Inside the pump's casing, incoming water has to be kept apart from the delivered water that surrounds the stages. The part that does this also backs the first stage's plate, which is only 1 mm thick. Measure from the casing's inner front face, on the axis. The plate's front is 14 mm behind it, with a 35.6 mm hole on the axis and a 1.5 mm air vent 46 mm above; both must stay open. The casing's face is flat out to a radius of 55 mm. A filling boss, 24.8 mm across and centred 37.5 mm above the axis, reaches 6 mm in. Delivered water is up to about 4 bar above the inlet, and pushes the stages forward against this part together with an 800 N spring. Cold drinking water; 20,000 a year.

A shallow cup does both jobs: its floor lies on the plate and is spot welded to it, and its rim stands on the casing. It is drawn from 1.5 mm 304 sheet.

The wall has little choice of place. Its inside, at 51.75 mm radius, clears the filling boss by 1.85 mm, and its outside, at 53.25 mm, stays on the flat of the casing. The end load is at most 0.4 x 8,908 + 800 = 4.4 kN, on a rim of 495 mm², so about 9 MPa.

The rim is ground after drawing. It then stands on the casing all round at 14 mm, where an uneven edge would let delivered water back to the inlet. The centre hole is 37 mm, so it leaves the plate's smaller hole free. A 3 mm hole lies over the vent and can be 0.75 mm out of place without covering it.

The model, in FreeCAD:

```python
"""Inlet ring. Parts suction from delivery, and backs the first stage plate against its stage's pressure.

z = 0 is the floor's face on the stage plate, z runs forward to the rim on the casing, and y is up.
"""

import math

import FreeCAD as App
import Part
from FreeCAD import Vector

SLEEVE_X = 36
SLEEVE_T = 2
STAGE_X = 52
CUP_R = 52
INLET_RING_T = 1.5
INLET_RING_HOLE = 37
VENT_R = 46
VENT_CLEAR = 3


def drawn(path, thickness, radii):
    """A round pressing: the (radius, z) corners of its middle line, and the inner radius of each bend."""
    # a flat floor from the axis, one bend, and a straight wall up to the rim
    (axis_r, floor_z), (wall_r, _), (_, rim_z) = path
    inner = radii[0]
    outer = inner + thickness
    half = thickness / 2
    bend_r = wall_r - inner - half
    bend_z = floor_z + inner + half
    s = math.sqrt(0.5)

    def bend(r):
        return Part.Arc(
            Vector(bend_r, 0, bend_z - r),
            Vector(bend_r + r * s, 0, bend_z - r * s),
            Vector(bend_r + r, 0, bend_z),
        ).toShape()

    bottom = Vector(axis_r, 0, floor_z - half)
    top = Vector(axis_r, 0, floor_z + half)
    rim_out = Vector(wall_r + half, 0, rim_z)
    rim_in = Vector(wall_r - half, 0, rim_z)
    profile = Part.Wire([
        Part.makeLine(bottom, Vector(bend_r, 0, bend_z - outer)),
        bend(outer),
        Part.makeLine(Vector(bend_r + outer, 0, bend_z), rim_out),
        Part.makeLine(rim_out, rim_in),
        Part.makeLine(rim_in, Vector(bend_r + inner, 0, bend_z)),
        bend(inner),
        Part.makeLine(Vector(bend_r, 0, bend_z - inner), top),
        Part.makeLine(top, bottom),
    ])
    return Part.Face(profile).revolve(Vector(0, 0, 0), Vector(0, 0, 1), 360)


INLET_L = SLEEVE_X + SLEEVE_T
INLET_RING = [(0, INLET_RING_T / 2), (CUP_R + 0.5, INLET_RING_T / 2), (CUP_R + 0.5, STAGE_X - INLET_L)], INLET_RING_T, [2]
form = INLET_RING
hole = INLET_RING_HOLE

part = drawn(*form)
part = part.cut(Part.makeCylinder(hole / 2, INLET_RING_T + 2, Vector(0, 0, -1)))
part = part.cut(Part.makeCylinder(VENT_CLEAR / 2, INLET_RING_T + 2, Vector(0, VENT_R, -1)))

result = part
Part.show(result)
```
